- Where it works: at the top of each leg of a walking robot, between a fixed deck and a pivot stub that turns ±45° with the leg.
- Deck: 3.175 mm sheet with a reamed Ø6.35 hole. Datum: the deck's underside, on the hole's axis.
- Stub: Ø4, pointing up, with a 0.5 mm chamfer and, at its root, a 0.5 mm fillet. Its tip only comes level with the datum.
- The stub stands on a Ø10 shoulder, 4.4 mm below the datum. The joint needs about 0.4 mm of end play.
- Loads when the robot is set down hard: 90 N sideways from the stub, 27 N upward from the shoulder.
- No lubrication; dry rooms.
- The deck is lifted off for service, and the part must stay in it.
- Quantity: 1,200 a year.

The stub ends at the deck's underside, so a plain sleeve in the hole would hold nothing. The bearing has to hang below the sheet.

The bush therefore has a Ø10 flange, 4.0 mm thick, under the deck. That leaves 0.4 mm to the shoulder, and the flange face takes the upward thrust. The bore is 4.3 mm, giving 0.3 mm of running play. With both chamfers taken off, about 2.9 mm of stub bears: 90/(4 × 2.9) = 7.8 MPa, for short moments and slow turning.

Acetal runs dry against the stub and turns cleanly from rod, with no mould.

The barrel is Ø6.43, a 0.08 mm press fit in the hole, and as long as the sheet is thick. It goes in from below, so thrust pushes it home. Chamfers of 0.3 mm at the barrel's end and 0.6 mm at the bore's mouth guide it into the deck and the stub into the bush.

The chamfer at the bore's mouth is the larger because it must also clear the stub's root fillet, which is Ø5.0 at the shoulder and sits up to 0.15 mm off centre under side load. A chamfer of 0.3 mm opens the mouth to only Ø4.9: the fillet overlaps it by up to 0.2 mm, and the thrust lands on the mouth's edge instead of the flange face. At 0.6 mm the mouth is Ø5.5, and 0.1 mm stays clear on the tight side.

The part in FreeCAD (millimetres):

```python
"""Deck bush."""

import FreeCAD as App
import Part
from FreeCAD import Vector

INCH = 25.4
SHEET = INCH / 8  # polycarbonate
LEAD_IN = 0.3
MOUTH_LEAD_IN = 0.6  # clears the stub's root fillet, so that the flange face seats
HORN_FACE = 42.6
TAPE_T = 0.8
PAD_T = 2
HUB_D = 10
HUB_H = 1
STUB_D = 4
END_PLAY, PIVOT_PLAY, PIVOT_HOLE, BUSH_PRESS = 0.4, 0.3, INCH / 4, 0.08
HINGE_FACE = TAPE_T + PAD_T + HUB_H
DECK_GAP = 2 * INCH
DECK_FLANGE = DECK_GAP - HORN_FACE - HINGE_FACE - END_PLAY
flange = DECK_FLANGE

bush = Part.makeCylinder((PIVOT_HOLE + BUSH_PRESS) / 2, SHEET)
top = [e for e in bush.Edges if e.CenterOfMass.z > SHEET - 0.01]
bush = bush.makeChamfer(LEAD_IN, top)
bush = bush.fuse(Part.makeCylinder(HUB_D / 2, flange, Vector(0, 0, -flange)))
bush = bush.cut(Part.makeCylinder((STUB_D + PIVOT_PLAY) / 2, flange + SHEET + 2, Vector(0, 0, -flange - 1)))
bush = bush.removeSplitter()
mouth = [
    e for e in bush.Edges
    if e.CenterOfMass.z < -flange + 0.01 and e.BoundBox.XLength < (STUB_D + HUB_D) / 2
]
bush = bush.makeChamfer(MOUTH_LEAD_IN, mouth)

result = bush
Part.show(result)
```
